This piece closes a robot hand's thumb housing and carries the thumb's swivel. x counts from the arm flange's axis, y from the wrist face, z from the hand's back.

- Housing: rim at z 43.5, from x -51 to -63 over y 0 to 74, and on to x -72.5 over y 4.5 to 69.5. Its 3.5 mm outer wall takes two M3 screws at y 24 and 60, z 39.5, and is open from y 34.2 to 53.8.
- Cover: underside z 46, inward of x -51. Two 8 mm ledges, centred on y 23 and 52, face outward at x -48.8.
- Swivel axis: x -80, y 44. Bearing 19 x 5 from z 49.4; cord drum 13.8 across, z 42.2 to 45.6; 6 mm tail to z 38.5. The thumb turns above z 57.6, with a 17 mm hub down to the bearing; outside radius 13.6 it hangs to z 48.5, but within 16.2 on the palm's side only to 54.9. It mustn't lift out.
- Two cords rise on the axis over paired 6.6 mm wheels on 3 x 10 pins, 11.5 and 3.1 off it toward x -20, y 24.8, at z 39.2 and 34. Two more leave the drum toward x 0, y 29.5.

Cord pull: 318 N toward the palm. Fifty a year.

Lid, post and bearing cup have to hold one axis, so I make them in one piece. Fifty a year of such a shape suits sintered PA12, printed upright. The bearing seat and the 6 mm journal are then sized in one set-up, so that they line up.

The cup is 26.4 mm across, which clears the thumb and leaves 3.7 mm round the bearing's upper 2.4 mm. Below z 52 it tapers, and away from the post only 1 mm is left at the foot of the seat. The bearing's press of 0.06 mm stretches that wall by 0.3%, which makes about 5 MPa, and PA12 stands it. Under the cup a 14.6 mm chamber holds the cord drum. A small screw enters from the side and its tip stands over the drum, so the thumb can't lift out.

The lid is 2.5 mm thick. Its tongue reaches under the cover and ends 0.3 mm short of the two ledges. The two screws take the cords' pull first; once the housing's wall has given those 0.3 mm, the tongue bears on the ledges. If they took all 318 N on 2 x 8 x 1.7 mm, the pressure would be 12 MPa, which nylon stands. A 6 mm beam behind the housing's wall takes the inserts for the two screws.

A keel below the lid holds the lower wheels' pin. Slots 1.8 mm wide let the cords pass close under the lid.

The model, in CadQuery:

```python
"""Thumb deck. The thumb housing's lid, with the post and the cup in which the swivel turns."""

import math
import cadquery as cq

PLAY, RUNNING = 0.3, 0.4  # between printed pieces that stand still, and that pass each other
END_PLAY = 0.1  # beside an idler or sheave
LEAD = 0.3  # lead-in chamfers
TIGHT, SEAT_TIGHT = 0.03, 0.06  # a pressed bore is this much under a pin, and one in nylon under a bush or bearing
PALM_LEFT = -51
RIM = 46
WALL = 2.5
WRIST_X = 20
HOUSING_STEPS = [(-63, 0, 74), (-72.5, 4.5, 69.5)]  # outer x, from y, to y
HOUSING_LEFT = HOUSING_STEPS[-1][0]
INSERT_D = 4
INSERT_BOSS_R = 3.6
TAPPING_PILOT = 1.8
KEEPER_L = 4.5
WIDE_KNOCK_OUT_D = 2
THUMB_ROOT = (-80, 44)
HINGE_D = 3
CORD_D, DRIVE_CORD_D = 0.6, 0.8  # opening cords of 445 N; closing, swivel and coupling cords of 800 N
SLOT_W = 1.8
SHEAVE_D = 6.6
SHEAVE_ROOT = 5.4
SHEAVE_T = 1.8
SHEAVE_PIN_L = 10
SHEAVE_ARM, SHEAVE_LANE, SHEAVE_SLOT = (SHEAVE_ROOT + DRIVE_CORD_D) / 2, (SHEAVE_T + END_PLAY) / 2, 2 * SHEAVE_T + 5 * END_PLAY
FAIRLEAD_AT = (0, 29.5)
FAIRLEAD_ROOT = 9.4
FAIRLEAD_T = 3
STANCHION_TOP = 40.7
DECK_T = 2.5
THUMB_POST_X, THUMB_POST_W, THUMB_POST_Z = (-81.5, -67.5), 19, (36, 54.5)
CUP_R, CUP_Z = 13.2, (52, 57.1)
COLUMN_R, CONE_R, CONE_LOW = 4.8, 9.4, 48.3
BEARING_D = 19
BEARING_Z = 49.4
SHOULDER_BORE = 17
SPINDLE_Z = (38.5, 61.2)
SPINDLE_BORE = 3.6
JOURNAL_D = 6
CAPSTAN_ARM, CAPSTAN_D, CAPSTAN_Z, CAPSTAN_GROOVE, CAPSTAN_FLANGES = 6.5, 13.8, 43.7, 2, (0.5, 0.9)  # its rim stands out beside the post
CAPSTAN_LOW = CAPSTAN_Z - CAPSTAN_GROOVE / 2 - CAPSTAN_FLANGES[0]
CAPSTAN_LANE = 0.45
KEEPER_X, KEEPER_Z, KEEPER_SEAT_D = 3, 46.9, 4.6  # a screw's tip stands over the capstan and keeps the thumb from being pulled up
ENTRY_SHEAVES, LOWER_SHEAVES = (11.5, 39.2), (SHEAVE_ARM, 34)  # from the swivel axis, and z
KEEL_R, CORD_ROOF = 2.7, 45.3  # round the lower sheaves' pin; top of the cords' slots under the deck
DECK_BEAM, DECK_BEAM_LOW, DECK_SCREWS, DECK_SCREW_Z = 6, 35, (24, 60), 39.5  # through the housing's outer wall
DECK_WALL = 3.5
LARGE_SERVO_H = 32
THUMB_SERVO_Y = 24.8
OUTPUT_COLLAR = 0.5
SPOOL_GROOVE = 1.7
FLANGE_T = 0.4
TIE_FLANGE_T = 0.7
KNOT_ROOM = 2.5
SPOOL_H = FLANGE_T + SPOOL_GROOVE + TIE_FLANGE_T + KNOT_ROOM
DRUM_CORE = 13.8
DRUM_H = TIE_FLANGE_T + SPOOL_GROOVE + FLANGE_T
DRUM_ARM = (DRUM_CORE + CORD_D) / 2
BED_T = 5
BED_TOP = WALL + BED_T
UP = cq.Vector(0, 0, 1)
DOWN = cq.Vector(0, 0, -1)
AHEAD = cq.Vector(0, 1, 0)


def brick(x0, x1, y0, y1, z0, z1, plane="XY"):
    return (
        cq.Workplane(plane)
        .workplane(offset=z0)
        .moveTo((x0 + x1) / 2, (y0 + y1) / 2)
        .rect(abs(x1 - x0), abs(y1 - y0))
        .extrude(z1 - z0)
    )


def turned(points):
    """A round piece from its half section, as (radius, z)."""
    return cq.Workplane("XZ").polyline(points).close().revolve(360, (0, 0), (0, 1))


def hole(mouth, way, d, depth, lead=0.0, blind=False):
    """A hole from its mouth along way, with a lead-in; a blind one ends in the drill's point."""
    section = [(0, 0), (d / 2 + lead, 0)]
    if lead:
        section.append((d / 2, lead))
    tip = d / 2 / math.tan(math.radians(59)) if blind else 0
    section += [(d / 2, depth), (0, depth + tip)]
    plane = cq.Plane(origin=cq.Vector(mouth), normal=cq.Vector(way))
    return turned(section).val().moved(cq.Location(plane))


def point(place, x=0, y=0, z=0):
    return cq.Vector(*(place * cq.Location((x, y, z))).toTuple()[0])


def heading(place, x=0, y=0, z=0):
    return point(place, x, y, z) - point(place)


def sheave_frame():
    """On the swivel axis, with its x toward the spool that bends the thumb."""
    x, y = THUMB_ROOT
    return cq.Location((x, y, 0), (0, 0, 1), math.degrees(math.atan2(THUMB_SERVO_Y - y, -WRIST_X - x)))


def sheave_axles():
    """The middles of the deck's two pairs of sheaves, with z along their pins and toward the closing cord."""
    return [sheave_frame() * cq.Location((out, 0, z), (1, 0, 0), -90) for out, z in (ENTRY_SHEAVES, LOWER_SHEAVES)]


def touch(round_, at, hand):
    """Where a cord from that point comes onto a round (hand 1), or leaves it for that point (hand -1).
    A round is its centre, axis and arm."""
    centre, axis, arm = round_
    out = at - centre
    out = out - axis * out.dot(axis)
    turn = hand * math.acos(arm / out.Length)
    out = out.normalized()
    return centre + (out * math.cos(turn) + axis.cross(out) * math.sin(turn)) * arm


def run(first, second):
    """The ends of a cord's straight run between two rounds."""
    end = second[0]
    for _ in range(4):
        start = touch(first, end, -1)
        end = touch(second, start, 1)
    return start, end


def swivel_run(level):
    """From the fairlead to the capstan."""
    fairlead_z = STANCHION_TOP + END_PLAY + FAIRLEAD_T / 2 + level * (FAIRLEAD_T + END_PLAY)
    capstan_z = CAPSTAN_Z + (CAPSTAN_LANE if level else -CAPSTAN_LANE)
    fairlead = (cq.Vector(*FAIRLEAD_AT, fairlead_z), UP, (FAIRLEAD_ROOT + DRIVE_CORD_D) / 2)
    capstan = (cq.Vector(*THUMB_ROOT, capstan_z), DOWN if level else UP, CAPSTAN_ARM)
    return run(fairlead, capstan)


def opening_run():
    """From the drum to the entry sheave."""
    entry = sheave_axles()[0]
    drum_z = BED_TOP + LARGE_SERVO_H + OUTPUT_COLLAR + SPOOL_H + DRUM_H / 2
    drum = (cq.Vector(-WRIST_X, THUMB_SERVO_Y, drum_z), DOWN, DRUM_ARM)
    return run(drum, (point(entry, z=-SHEAVE_LANE), heading(entry, z=-1), SHEAVE_ARM))


x, y = THUMB_ROOT
low, wall, foot, floor = RIM - DECK_T, HOUSING_LEFT + DECK_WALL, THUMB_POST_Z[0], CAPSTAN_LOW - RUNNING
entry, lower = sheave_axles()
sheave_room = SHEAVE_D + 2 * RUNNING

cup = [(0, foot), (COLUMN_R, foot), (COLUMN_R, CONE_LOW), (CONE_R, CONE_LOW), (CUP_R, CUP_Z[0]), (CUP_R, CUP_Z[1]), (0, CUP_Z[1])]
deck = turned(cup).translate((x, y, 0))
deck = deck.union(brick(*THUMB_POST_X, y - THUMB_POST_W / 2, y + THUMB_POST_W / 2, *THUMB_POST_Z))
for outer, y0, y1 in HOUSING_STEPS:
    deck = deck.union(brick(outer, PALM_LEFT - PLAY, y0, y1 - PLAY, low, RIM))

# a tongue under the cover's edge, a beam from the post to the screws, and a keel for the lower sheaves
deck = deck.union(brick(PALM_LEFT - PLAY, PALM_LEFT + WALL - 2 * PLAY, WALL + PLAY, HOUSING_STEPS[0][2] - WALL - PLAY, low, RIM))
deck = deck.union(brick(wall, wall + DECK_BEAM, DECK_SCREWS[0] - INSERT_BOSS_R, DECK_SCREWS[1] + INSERT_BOSS_R, DECK_BEAM_LOW, low))
for screw_y in DECK_SCREWS:
    deck = deck.cut(hole((wall, screw_y, DECK_SCREW_Z), (1, 0, 0), INSERT_D, DECK_BEAM, LEAD))
deck = deck.union(cq.Workplane(cq.Plane(lower)).circle(KEEL_R).extrude(SHEAVE_PIN_L / 2, both=True))
deck = deck.union(brick(-KEEL_R, KEEL_R, -KEEL_R, 0, -SHEAVE_PIN_L / 2, SHEAVE_PIN_L / 2, cq.Plane(lower)))

# bearing seat, the capstan's chamber, the journal of the spindle's tail and the keeper screw's hole
keeper = (x + KEEPER_X, y + THUMB_POST_W / 2, KEEPER_Z)
deck = (
    deck.cut(hole((x, y, CUP_Z[1]), DOWN, BEARING_D - SEAT_TIGHT, CUP_Z[1] - BEARING_Z, LEAD))
    .cut(hole((x, y, BEARING_Z), DOWN, SHOULDER_BORE, PLAY))
    .cut(hole((x, y, BEARING_Z), DOWN, CAPSTAN_D + 2 * RUNNING, BEARING_Z - floor))
    .cut(hole((x, y, floor), DOWN, JOURNAL_D, floor - SPINDLE_Z[0] + PLAY))
    .cut(hole((x, y, floor), DOWN, SPINDLE_BORE + 2 * PLAY, floor - LOWER_SHEAVES[1]))
    .cut(hole(keeper, AHEAD * -1, TAPPING_PILOT, KEEPER_L, LEAD))
    .cut(hole(keeper, AHEAD, KEEPER_SEAT_D, CUP_R))
)

# the sheaves' pockets, and slots for the three cords that pass close under the lid
deck = deck.cut(cq.Workplane(cq.Plane(lower)).circle(sheave_room / 2).extrude(SHEAVE_SLOT / 2, both=True))
for near, roof in ((LOWER_SHEAVES[0], LOWER_SHEAVES[1] + sheave_room / 2), (2 * SHEAVE_ARM, low)):
    deck = deck.cut(
        brick(near, ENTRY_SHEAVES[0] + 2 * SHEAVE_D, -SHEAVE_SLOT / 2, SHEAVE_SLOT / 2, LOWER_SHEAVES[1], roof, cq.Plane(sheave_frame()))
    )
for start, end in (swivel_run(0), swivel_run(1), opening_run()):
    along = cq.Plane(cq.Vector(end.x, end.y, 0), cq.Vector(start.x - end.x, start.y - end.y, 0), UP)
    deck = deck.cut(
        brick(0, (start - end).Length, -SLOT_W / 2, SLOT_W / 2, min(start.z, end.z) - SLOT_W / 2, CORD_ROOF, along)
    )

# the sheaves' pins, and the way to knock out the blind one
entry_depth = (point(entry).x - HOUSING_LEFT - WALL + HINGE_D) / heading(entry, z=1).x + SHEAVE_PIN_L / 2
for axle, length, blind in ((entry, entry_depth, True), (lower, SHEAVE_PIN_L, False)):
    deck = deck.cut(hole(point(axle, z=SHEAVE_PIN_L / 2 - length), heading(axle, z=1), HINGE_D - TIGHT, length, LEAD, blind))
knock_out = THUMB_POST_W + DECK_BEAM
deck = deck.cut(hole(point(entry, z=knock_out), heading(entry, z=-1), WIDE_KNOCK_OUT_D, knock_out))

result = deck
```
